Volume is set on an electronic pipette by a finger wheel round the top button. Wheel and button share one push encoder.

Heights are from the end face of the encoder's fixed bush (7 mm outside, 5.1 mm inside), on the shaft's axis.

- Shaft: 6 mm diameter from 0.5 mm up, 4.5 mm across a flat that runs from 3.0 to 10.0 mm. It turns with the wheel, but drops 0.5 mm at each press while the wheel stays.
- Detents: 18° apart, 12 N mm.
- Housing: 23.6 mm recess, floor at −0.5 mm, edge at up to 3.0 mm. Encoder nut: top at −0.2 mm.
- Button: 17.5 mm diameter, from 5.2 to 12.0 mm at rest.
- Spring: 12.5 mm outside, 11.5 mm inside, pressing down on the wheel at 1.5 mm with 0.5 N.
- Button's hub: 8.6 mm diameter, lower face at 6.1 mm. Lifting the wheel by hand must push it off the shaft.
- Wiped with 70% ethanol.
- Quantity: 5,000 a year.

The wheel must turn the shaft yet let it slide through. Acetal suits that: it runs dry on the shaft and on the fixed bush, where the spring holds it down. It is injection moulded.

The lower bore is round, about 6.3 mm. The D-shaped part starts at 3.1 mm, just above the shaft's shoulder, and is 2 mm long. It has 0.22 mm of play, so the shaft can drop freely. That costs about 2.5° of lost motion either way, little against an 18° click.

A 1.5 mm web carries the spring. The central boss ends 1.0 mm under the button's hub. At full press 0.5 mm is left, and when the wheel is lifted the boss pushes the hub off.

The rim is 23 mm outside, 0.3 mm clear of the recess, and 18 mm inside, 0.25 mm clear of the button. At that radius a click takes 12 / 11.5 = 1 N at the fingertip. Twelve notches give grip; they start above the housing's edge and deepen toward the top.

The part in build123d (millimetres):

```python
"""Wheel. The end face of the encoder's bush, from which the brief's heights count, is at z = 248.3."""

from build123d import *

WHEEL_D, WHEEL_Z0, WHEEL_Z1, NOTCHES = 23, 248.3, 256.5, 12
BUTTON_D = 17.5
ENCODER_Z = 243.3
ENCODER_SHAFT_L = 15
HUB_TOP, WHEEL_WEB, SHAFT_END = 253.4, 1.5, ENCODER_Z + ENCODER_SHAFT_L
WHEEL_FLAT_Z = SHAFT_END - 6.9
CUT = Mode.SUBTRACT


def revolved(*points, rounds=()):
    """A body of revolution about Z from (radius, height) corners; rounds are (corner's number, radius)."""
    with BuildPart() as body:
        with BuildSketch(Plane.XZ) as section:
            Polygon(*points, align=None)
            for corner, radius in rounds:
                fillet(section.vertices().sort_by_distance(points[corner])[0], radius)
        revolve(axis=Axis.Z)
    return body.part


def peg(start, end, d0, d1=None):
    """A round boss or hole from start to end, tapering from d0 to d1."""
    way = Vector(end) - Vector(start)
    plane = Plane(start, z_dir=way)
    return Solid.make_cone(d0 / 2, d1 / 2, way.length, plane) if d1 else Solid.make_cylinder(d0 / 2, way.length, plane)


def d_bore(z0, z1, play):
    """The encoder's 6 mm shaft, 4.5 across its flat."""
    with BuildPart() as bore:
        with BuildSketch(Plane.XY.offset(z0)):
            Circle(3 + play / 2)
            with Locations((1.5 + play / 2, 0)):
                Rectangle(3, 8, align=(Align.MIN, Align.CENTER), mode=CUT)
        extrude(amount=z1 - z0)
    return bore.part


r, web, bore = WHEEL_D / 2, WHEEL_Z0 + WHEEL_WEB, BUTTON_D / 2 + 0.25
with BuildPart() as wheel:
    add(revolved((0, WHEEL_Z0), (r, WHEEL_Z0), (r - 0.25, WHEEL_Z1), (bore + 0.1, WHEEL_Z1), (bore, web), (4.6, web), (4.5, HUB_TOP), (0, HUB_TOP), rounds=[(2, 1.5)]))
    add([d_bore(WHEEL_FLAT_Z, HUB_TOP, 0.22), peg((0, 0, WHEEL_Z0), (0, 0, WHEEL_FLAT_Z), 6.34, 6.28)], mode=CUT)
    with PolarLocations(0, NOTCHES):
        add(peg((r + 0.25, 0, WHEEL_Z1 - 4), (r - 0.6, 0, WHEEL_Z1 + 0.5), 1.3), mode=CUT)

result = wheel.part
```
